At the tail of a survey drone, one part must hold the pusher motor, finish the body's open end and keep rain out of the body. Datum: x forward, z up; the motor's axis is y 0, z 0.

- Body: 0.95 mm skins end at x −372 in an ellipse 72 wide and 63 high, growing forward by the lines supplied. The belly is cut away from x −366 to −329, y ±19.5.
- Motor: stands on a 50 mm plate, 5 mm thick, whose front face is at x −332, with four M3 threads on a 29 mm square. The 47 mm bell reaches back to x −381. Its three 3 mm leads come forward through a 6.8 mm bush in the plate.
- Loads: about 40 N of thrust, 1.2 N m of torque, and 65 N downward in a hard landing.
- The motor needs outside air for cooling. The screws must stay tight when it is warm.

Quantity: 60 a year.

Duct, wall and motor seat in one hollow piece suit sintered PA12; a mould for this shape would need several slides.

A cup fits 1.15 mm inside the body's outer surface, for bonding under the skins, and a lip covers their ends. Across the cup stands a 2 mm firewall, to keep cooling air and rain behind it. It thickens to 5 mm over a 53 mm disc under the motor plate, which sits in a shallow recess. A 32 mm hole lets the leads through. The plate covers it, but not tightly: the leads leave 15 mm² open in their bush, and the recess is 0.3 mm wider than the plate. So the plate goes in on a bead of silicone round its rim, and the bush is filled with silicone round the leads; without both, rain gets into the body.

Nylon creeps under a warm screw, so the four holes are 6.2 mm wide and take metal sleeves, 6 mm wide and 5 mm long, that carry the clamping force. Each screw also needs a 9 mm washer on the front of the wall: an M3 cap head is only 5.5 mm wide, and would slip through the hole with its sleeve.

Air enters by a scoop below the belly, open ahead, about 34 × 18.5 mm or 630 mm². It leaves through a 61 × 53 mm oval round the bell, which leaves 800 mm², so the outlet isn't the throttle.

The model, in CadQuery:

```python
"""Tail mount. A lip that ends the tail cone, a cup under the skins with its air scoop, and the firewall that keeps the rain out of the body."""

import math
import cadquery as cq

TAIL_X = -372
HULL = (  # x, half width, half height
    (-430, 0, 0), (TAIL_X, 36, 31), (-280, 59, 46), (-180, 77, 64), (0, 96, 94), (130, 113, 108),
    (220, 124, 105), (300, 114, 87), (380, 86, 64), (425, 55, 45), (452, 0, 0))
TRAILING = 0.6  # added to the body's half height
BODY_SKIN = 0.95
BOND = 0.15  # bond line under the skins
SHELL = 1.0
SCOOP_X, SCOOP_Z, SCOOP, SCOOP_W = -330, -32, (36, 27), 37  # ram air for the pusher: 620 mm2 in, behind its firewall
TAIL_OUTLET = (61, 53)  # and 1000 mm2 out, round the bell and through it
PLATFORM_T = 5
PLATFORM_HOLE = 32
LIMITER_D = 6
PLATE_D = 50
PLATE_T = 5
PLATE_SCREWS = [(14.5, 14.5), (-14.5, 14.5), (-14.5, -14.5), (14.5, -14.5)]
PUSH_MOTOR_SEAT = 49
PUSHER_SEAT_X = -386


def tangents(rows):
    rates = [[(v - u) / (b[0] - a[0]) for u, v in zip(a, b)] for a, b in zip(rows, rows[1:])]
    between = [[2 * p * q / (p + q) if p * q > 0 else 0 for p, q in zip(a, b)] for a, b in zip(rates, rates[1:])]
    return [r[0] for r in rows], [rates[0], *between, rates[-1]]


def faired(rows, x):
    """The row at x, on fair curves that pass through the given rows and never overshoot them."""
    places, slopes = tangents(rows)
    k = min(max(sum(place <= x for place in places) - 1, 0), len(rows) - 2)
    step = places[k + 1] - places[k]
    t = min(max((x - places[k]) / step, 0), 1)
    return [(1 + 2 * t) * (1 - t) ** 2 * a + t * (1 - t) ** 2 * step * p + t * t * (3 - 2 * t) * b + t * t * (t - 1) * step * q
            for a, b, p, q in zip(rows[k], rows[k + 1], slopes[k], slopes[k + 1])][1:]


def steps(first, last, count):
    return [first + (last - first) * k / count for k in range(count + 1)]


HULL_SQUARED = tuple((x, h * h, h / w if w else 0.85) for x, w, h in HULL)  # squares close both ends round


def rod(d, first, last, spots=((0, 0),)):
    """Cylinders along x, from first to last."""
    return cq.Workplane("YZ", origin=(first, 0, 0)).pushPoints(spots).circle(d / 2).extrude(last - first)


def tail_section(x, inset):
    square, ratio = faired(HULL_SQUARED, x)
    return (
        cq.Workplane("YZ", origin=(x, 0, 0))
        .ellipse(math.sqrt(square) / ratio - inset, math.sqrt(square) + TRAILING - inset)
        .val()
    )


def loft(sections):
    return cq.Workplane(obj=cq.Solid.makeLoft(sections))


def scoop(inset, rise):
    """A quarter ellipse under the belly, open ahead; its walls rise into the cup."""
    length, width = SCOOP[0] - inset, SCOOP_W - 2 * inset
    corner = cq.Workplane("XY", origin=(SCOOP_X, 0, SCOOP_Z))
    quarter = corner.box(2 * SCOOP[0], 2 * SCOOP_W, 2 * SCOOP[1], centered=(False, True, False)).translate(
        (-2 * SCOOP[0], 0, -2 * SCOOP[1]))
    walls = corner.box(length, width, rise, centered=(False, True, False)).translate((-length, 0, 0))
    return (
        cq.Workplane("XZ", origin=(SCOOP_X, 0, SCOOP_Z))
        .ellipse(length, SCOOP[1] - inset)
        .extrude(width / 2, both=True)
        .intersect(quarter)
        .union(walls)
    )


depth, wall_x = BODY_SKIN + BOND + 0.05, PUSHER_SEAT_X + PUSH_MOTOR_SEAT + PLATE_T
cup = loft([tail_section(x, depth) for x in steps(TAIL_X, wall_x + PLATFORM_T, 4)])
firewall = cup.intersect(
    cq.Workplane("YZ", origin=(wall_x - 1.5, 0, 0)).rect(120, 120).extrude(1.5 - wall_x))
lip = loft([tail_section(x, inset) for x, inset in ((TAIL_X - 5, 3), (TAIL_X - 3, 0.6), (TAIL_X, 0))])
cavity = loft([tail_section(x, depth + SHELL) for x in steps(TAIL_X + 10, wall_x - 1.5, 2)])
outlet = (
    cq.Workplane("YZ", origin=(TAIL_X + 14, 0, 0))
    .ellipse(TAIL_OUTLET[0] / 2, TAIL_OUTLET[1] / 2)
    .extrude(-20)
)
front = loft([tail_section(x, depth + SHELL) for x in (wall_x + 0.5, wall_x + PLATFORM_T + 1)])

mount = (
    lip.union(cup)
    .union(scoop(0, 6))
    .cut(cavity)
    .cut(scoop(1.4, 12).cut(firewall))
    .cut(outlet)
    .cut(front.cut(rod(PLATE_D + 3, wall_x - 1, wall_x + 10)))
    .cut(rod(PLATE_D + 0.3, wall_x - 2, wall_x))
    .cut(rod(PLATFORM_HOLE, wall_x - 1, wall_x + 10))
    .cut(rod(LIMITER_D + 0.2, wall_x - 1, wall_x + 10, PLATE_SCREWS))
)

result = mount
```
